Two of these join the motor end of a bed-top leg exerciser to its hip end. Each runs straight between two upright steel walls, 1.5 mm thick, whose facing surfaces are 569 mm apart. Both walls have a 14 mm hole on your axis, and a 3 mm lead must pass from one to the other inside the part. The axis lies 20 mm above the mattress.

Reckon with 245 N midway between feet 831 mm apart, carried by the two parts alone, and with a 1,000 N pull along the pair from the drive. The sag must stay under 1.5 mm, or the drive between them binds. The frame is wiped with disinfectant. We need 600 a year.

A straight closed section that also carries a lead is a tube, so this is plain mild steel tube, sawn square at 569 mm and welded to both walls. It is powder coated with the finished frame, which protects it against disinfectant.

Sag settles the diameter. At 25 × 1.5 mm the second moment is 7,680 mm⁴, and 122 N on each tube over 831 mm gives 0.9 mm. A 20 × 1.5 mm tube would sag 1.9 mm.

Strength follows easily: 25 N m on a section modulus of 614 mm³ is 41 MPa, and the 500 N pull adds under 5 MPa. The 22 mm bore leaves the 14 mm wall holes free, with 4 mm to spare all round. There are no holes or bends, so one saw stop makes the part.

The model, in FreeCAD:

```python
"""Base tube."""

import FreeCAD as App
import Part
from FreeCAD import Vector

BASE_D = 25
BASE_WALL = 1.5
TRAY_END = 226
CROSS_X = 835.5
CROSS_L = 81

diameter = BASE_D
wall = BASE_WALL
start = TRAY_END
end = CROSS_X - CROSS_L / 2

origin = Vector(start, 0, 0)
along = Vector(1, 0, 0)
outer = Part.makeCylinder(diameter / 2, end - start, origin, along)
inner = Part.makeCylinder(diameter / 2 - wall, end - start, origin, along)
tube = outer.cut(inner)

result = tube
Part.show(result)
```
